A shelf-scanning robot's driven wheel needs a shaft that joins it to a gearmotor and carries about 220 N of wheel load, 62 mm out from the gearbox's mounting face, with torque shocks of 24 N m. Measured from that face, the gearbox's 14 mm shaft, with its 5 mm key (16 mm long, 2 mm proud), ends at 24 mm; two 20 × 42 × 12 ball bearings sit at 32 to 44 and 54 to 66 mm, with a loose 26 mm spacer between them; and the wheel's 20 mm bore runs from 66 to 82 mm, driven by a 6 × 6 × 14 key and held by an M8 end screw with a washer. The shaft goes in from the wheel's side, its inner end must stay beyond 4 mm and pass a 30 mm bore, and 300 are needed a year.

The shaft has to locate two bearings and a wheel, and plug onto a keyed motor shaft. I turn it from C45 steel, 75.5 mm long, and grind the bearing seat.

A 26 mm shoulder ends at 32 mm and stops the first bearing. The outer end stops at 81.5 mm, 0.5 mm inside the hub's face, so the end screw clamps hub, inner rings and spacer against that shoulder. Past the bearings the diameter drops by 0.04 mm, so the hub slides on.

The shoulder's thick end holds a 14 mm socket, 20 mm deep. Its keyway is slotted, and a blind slot needs somewhere for the tool to run out, so a 19.2 mm groove lies behind it. That leaves 3.4 mm of wall.

The wheel's keyway is 3.5 mm deep. Over it, round the end screw's 8 mm hole, 24 N m gives about 29 MPa (24,000 × 16 / (π × 16.5³ × 0.945)). The gearbox's key presses harder, with 24,000 / 7 / (11 × 2) = 156 MPa. C45 bears both.

The model, in CadQuery:

```python
"""Axle."""

import cadquery as cq

PITCH = {3: 0.5, 4: 0.7, 5: 0.8, 6: 1, 8: 1.25}  # coarse threads, ISO 261
GEARBOX_SHAFT = 14
GEARBOX_KEY = 5
BEARING_BORE = 20
BEARING_W = 12
SPACER_D = 26
SPACER_L = 10
SOCKET_Z, SOCKET_DEPTH, SEAT_Z = 6, 20, 32  # along the axle from the gearbox's face
HOUSING_L = SEAT_Z + 2 * BEARING_W + SPACER_L
HUB_Z = HOUSING_L
HUB_L = 16
KEY_W, KEY_L, KEY_SEAT, KEY_Z = 6, 14, 3.5, HUB_Z + 7.1  # DIN 6885 A 6 x 6
SOCKET_KEYWAY = 9.3
RELIEF_D, RELIEF_Z, RELIEF_W = 19.2, 23, 2.5  # groove in the socket, into which the slotting tool runs out
LEAD_IN = 0.5
AXLE_THREAD = 16


def tapped_hole(d, depth):
    """What a blind thread takes away below z = 0: the thread, and the drilled hole 3 pitches deeper."""
    thread = cq.Workplane("XY").circle(d / 2).extrude(-depth)
    drilled = cq.Workplane("XY").circle(round(d - PITCH[d], 1) / 2).extrude(-(depth + 3 * PITCH[d]))
    return thread.union(drilled)


def axle_profile():
    """Outside of the axle as (radius, z), from the wheel's end to the socket; the seat is k6."""
    seat, end = (BEARING_BORE + 0.01) / 2, HUB_Z + HUB_L - 0.5
    return [
        (seat - 0.02 - LEAD_IN, end),
        (seat - 0.02, end - LEAD_IN),
        (seat - 0.02, HOUSING_L),
        (seat, HOUSING_L - 1),
        (seat, SEAT_Z),
        (SPACER_D / 2, SEAT_Z),
        (SPACER_D / 2, SOCKET_Z),
    ]


def axle_keyway():
    return (
        cq.Workplane("YZ", origin=(BEARING_BORE / 2 - KEY_SEAT, 0, KEY_Z))
        .slot2D(KEY_L, KEY_W, 90)
        .extrude(KEY_W)
    )


def keyway(w, reach, z, length):
    return cq.Workplane("XY", origin=(0, 0, z)).box(reach, w, length, centered=(False, True, False))


bore, outside, floor = GEARBOX_SHAFT / 2, axle_profile(), SOCKET_Z + SOCKET_DEPTH
relief = [(bore, RELIEF_Z), (RELIEF_D / 2, RELIEF_Z), (RELIEF_D / 2, RELIEF_Z + RELIEF_W), (bore, RELIEF_Z + RELIEF_W)]
socket = [(bore + LEAD_IN, SOCKET_Z), (bore, SOCKET_Z + LEAD_IN), *relief, (bore, floor), (0, floor)]

result = (
    cq.Workplane("XZ")
    .polyline([(0, outside[0][1]), *outside, *socket])
    .close()
    .revolve(360, (0, 0, 0), (0, 1, 0))
    .cut(keyway(GEARBOX_KEY, SOCKET_KEYWAY, SOCKET_Z, RELIEF_Z - SOCKET_Z))
    .cut(axle_keyway())
    .cut(tapped_hole(8, AXLE_THREAD).translate((0, 0, outside[0][1])))
)
```
